Under each wing of a drone, a fairing 300 mm long joins two round boom lengths of 32 mm diameter and closes the space up to the wing; thrust passes through a 20 mm carbon tube on the boom's axis, so the fairing takes only air loads and handling. Measured from its middle on that axis, the wing's nose is 23 mm ahead, its chord 135 mm, 13% thick with 4% camber at 5°, and its spar axis 12 mm behind and 30 mm above. Two metal saddles, 30 mm wide with tops 17 mm above the axis, stand from 7 mm ahead to 6 mm behind and from 59 to 72 mm behind, with M2.5 screws driven from below 12.6 mm to each side at 3 mm ahead and 63 mm behind; a connector of 34 by 16 by 6 mm lies 38.5 mm behind, level with their tops, cables run above the tube, 2 mm index pins enter both ends 13.3 mm below the axis, and 20 are needed a year.

With little load and a shape that follows a cambered wing, this is a thin skin for resin printing. It is built lying as fitted, with the supports underneath. Left and right are the same piece, because the section is symmetrical.

Below, the skin is a half round of 16 mm radius, 0.8 mm thick. Above, it grows from the round boom into a squarer section that meets the wing with a 0.3 mm gap. The top is left open, so that saddles, connector and cables go in from above.

Pairs of 1.6 mm ribs hold the tube and leave a free way above and below it. Two of these pairs stand just behind the saddles and act as stops, which sets their places before the glue cures. Two more ribs over the tube carry the connector.

Four 4.9 mm holes in the underside let the saddle screws and their key through. Bosses at both ends take the index pins, since a round tube alone can't stop the lengths from turning.

The model, in CadQuery:

```python
"""Pylon. The middle boom under the wing. Its top follows the wing's underside and is open for the saddles, which stop
against two pairs of cheeks, and for the plug, which sits on two ribs over the core."""

import math
import cadquery as cq

BOND = 0.1  # bond line, and the play of a spigot on each side
SEAM = 0.3  # gap between panels that part
LEAD_IN = 0.3
RIB = 1  # printed ribs
DOWEL_D, INDEX_L = 2, 14  # an index pin clocks each joint that has only a round tube through it
WING_Z = 270
TRAILING_EDGE = 1
WING_NOSE, WING_CHORD, WING_THICK, WING_CAMBER, INCIDENCE = 23, 135, 0.13, 0.04, 5
SPAR_X = -12
DUCT_X = -38.5
BOOM_Z = 240
BOOM_R = 16
BOOM_WALL = 0.8
BOOM_SPLIT = 150  # filled joint between two prints
PYLON_FRONT = ((WING_NOSE, 27, 8), (37, 21.5, 4.5), (51, 18, 2.8), (65, 16.4, 2.15), (79, BOOM_R, 2))  # x, height, fullness
PYLON_REAR = ((-BOOM_SPLIT, BOOM_R, 2), (-137, 16.1, 2.4), (-124, 16.2, 4), (WING_NOSE - WING_CHORD, 16.3, 8))
PYLON_MIDDLE = ((-80, 25, 8), (12, 33, 8))  # high enough for the wing to meet a full wall
PYLON_ROOM = ((WING_NOSE - 7, 13.4, 21), (WING_NOSE + 5, 12.6, 20.5), (39, 11, 16), (50, 9, 11))  # x, half width, height
PYLON_HOOPS, HOOP = (-130, -110, 60, 105), 0.5  # low ribs inside the skin
CORE_D = 20
CHEEK_T, CHEEK_Y = 1.6, 8.5  # pairs of ribs that hold the core and leave a cable way above and below it
PYLON_CHEEK = 40
INDEX_R, INDEX_BOSS = 13.3, 4.4  # under the core
SADDLE_X = (3, -63)
SADDLE_TOP = 17
SADDLE_BOLT_Y = 12.6
SADDLE_L = 13
SADDLE_REACH = 4
PYLON_PLUG = (34, 16)
PYLON_PLUG_H = (7, 6)


def block(x, y, z):
    """A box over three ranges; a single number stands for that much to each side."""
    spans = [(-s, s) if isinstance(s, (int, float)) else s for s in (x, y, z)]
    return cq.Workplane(origin=tuple(sum(s) / 2 for s in spans)).box(*(abs(b - a) for a, b in spans))


def rod(x0, x1, d):
    """A cylinder along the boom's axis."""
    return cq.Workplane("YZ", origin=(x0, 0, 0)).circle(d / 2).extrude(x1 - x0)


def lead_in(point, way, d, size=LEAD_IN):
    """The chamfer at the mouth of a bore that runs from that point along that way."""
    return cq.Solid.makeCone(d / 2 + size, d / 2 - size, 2 * size, cq.Vector(*point), cq.Vector(*way))


def wing_mid(x, nose=WING_NOSE):
    """The mean line: NACA four-digit camber."""
    f = (nose - x) / WING_CHORD
    arch = 1 - ((f - 0.4) / (0.4 if f < 0.4 else 0.6)) ** 2
    return WING_CAMBER * WING_CHORD * arch - math.tan(math.radians(INCIDENCE)) * (nose - x)


def wing_half(x, nose=WING_NOSE):
    """Half the -64 thickness, which leaves room for a servo."""
    f = min(max((nose - x) / WING_CHORD, 0), 1)
    front = 2.969 * math.sqrt(f) - 2.469 * f + 1.754 * f ** 2 - 2.669 * f ** 3
    rear = 3.333 * (1 - f) - 2.778 * (1 - f) ** 2
    return WING_THICK * WING_CHORD / 2 * (front if f < 0.4 else rear) + TRAILING_EDGE / 2 * max((f - 0.4) / 0.6, 0) ** 2


SADDLE_BOLTS = [(x, y) for x in SADDLE_X for y in (SADDLE_BOLT_Y, -SADDLE_BOLT_Y)]
SADDLE_BACKS = [x + SADDLE_REACH - SADDLE_L for x in SADDLE_X]
WING_OVER_BOOM = WING_Z - BOOM_Z


def pylon_section(x, height, fullness):
    """Round below, and above as high and as square as the row says."""
    turns = [math.pi * k / 16 for k in range(17)]
    reach = lambda t: (abs(math.cos(t)) ** fullness + abs(math.sin(t)) ** fullness) ** (-1 / fullness)
    points = [cq.Vector(x, BOOM_R * reach(t) * math.cos(t), height * reach(t) * math.sin(t)) for t in turns]
    top = cq.Edge.makeSpline(points, tangents=[cq.Vector(0, 0, 1), cq.Vector(0, 0, -1)], parameters=turns)
    bottom = cq.Edge.makeThreePointArc(points[-1], cq.Vector(x, 0, -BOOM_R), points[0])
    return cq.Wire.assembleEdges([top, bottom])


front, rear, inner = WING_NOSE + 0.3, WING_NOSE - WING_CHORD - 0.3, BOOM_R - BOOM_WALL
wing_z = WING_OVER_BOOM - SEAM - wing_mid(SPAR_X)
stations = [front + (rear - front) * (k / 10) ** 1.5 for k in range(11)]
under = [(x, wing_z + wing_mid(x, front) - wing_half(x, front)) for x in stations]
wing = (
    cq.Workplane("XZ", origin=(0, 30, 0))
    .spline(under, parameters=list(range(11)))
    .lineTo(rear, 40)
    .lineTo(front, 40)
    .close()
    .extrude(60)
)

room_sections = [
    cq.Wire.makePolygon([cq.Vector(x, y, z) for y, z in ((-w, 0), (w, 0), (w, top), (-w, top))], close=True)
    for x, w, top in PYLON_ROOM
]
room = (
    rod(-BOOM_SPLIT, BOOM_SPLIT, 2 * inner)
    .union(block((SADDLE_BACKS[1] - CHEEK_T / 2, WING_NOSE - 6), inner - 0.05, (0, 40)))
    .union(block((SADDLE_X[1] - 42, 0), inner - 2.5, (0, 40)))
    .union(cq.Workplane(obj=cq.Solid.makeLoft(room_sections, True)))
)
for x in PYLON_HOOPS:
    room = room.cut(cq.Workplane("YZ", origin=(x, 0, 0)).circle(BOOM_R).circle(inner - HOOP).extrude(RIB))
for x in (-BOOM_SPLIT + CHEEK_T / 2, *[x - BOND - CHEEK_T / 2 for x in SADDLE_BACKS], PYLON_CHEEK, BOOM_SPLIT - CHEEK_T / 2):
    for side in (1, -1):
        room = room.cut(block((x - CHEEK_T / 2, x + CHEEK_T / 2), (side * CHEEK_Y, side * 30), 30))
for way in (1, -1):
    end, rib_x = way * BOOM_SPLIT, DUCT_X + way * PYLON_PLUG[0] / 3
    boss_l = INDEX_L / 2 + 1.5
    room = room.cut(block((end - boss_l, end + boss_l), INDEX_BOSS / 2, (-BOOM_R, INDEX_BOSS / 2 - INDEX_R)))
    room = room.cut(block((rib_x - CHEEK_T / 2, rib_x + CHEEK_T / 2), BOOM_R, (5, SADDLE_TOP - PYLON_PLUG_H[1] - BOND)))
room = room.union(rod(-BOOM_SPLIT, BOOM_SPLIT, CORE_D + BOND))
room = room.union(cq.Workplane(origin=(0, 0, -BOOM_R)).pushPoints(SADDLE_BOLTS).circle(4.9 / 2).extrude(BOOM_R))

rear_part = cq.Solid.makeLoft([pylon_section(*row) for row in PYLON_REAR])
middle_part = cq.Solid.makeLoft([pylon_section(*row) for row in (PYLON_REAR[-1], *PYLON_MIDDLE, PYLON_FRONT[0])], True)
front_part = cq.Solid.makeLoft([pylon_section(*row) for row in PYLON_FRONT])
round_part = cq.Solid.extrudeLinear(pylon_section(*PYLON_FRONT[-1]), [], cq.Vector(BOOM_SPLIT - PYLON_FRONT[-1][0], 0, 0))
pylon = (
    cq.Workplane(obj=rear_part)
    .union(cq.Workplane(obj=middle_part))
    .union(cq.Workplane(obj=front_part))
    .union(cq.Workplane(obj=round_part))
    .cut(wing)
    .cut(room)
)
for way in (1, -1):
    end = way * BOOM_SPLIT
    pylon = pylon.cut(lead_in((end, 0, 0), (-way, 0, 0), CORE_D + BOND))
    # an index pin's place under the core
    pin = cq.Workplane("YZ", origin=(end - INDEX_L / 2 - 0.5, 0, -INDEX_R)).circle((DOWEL_D + BOND) / 2).extrude(INDEX_L + 1)
    pylon = pylon.cut(pin).cut(lead_in((end, 0, -INDEX_R), (-way, 0, 0), DOWEL_D + BOND, 0.5))

result = pylon
```
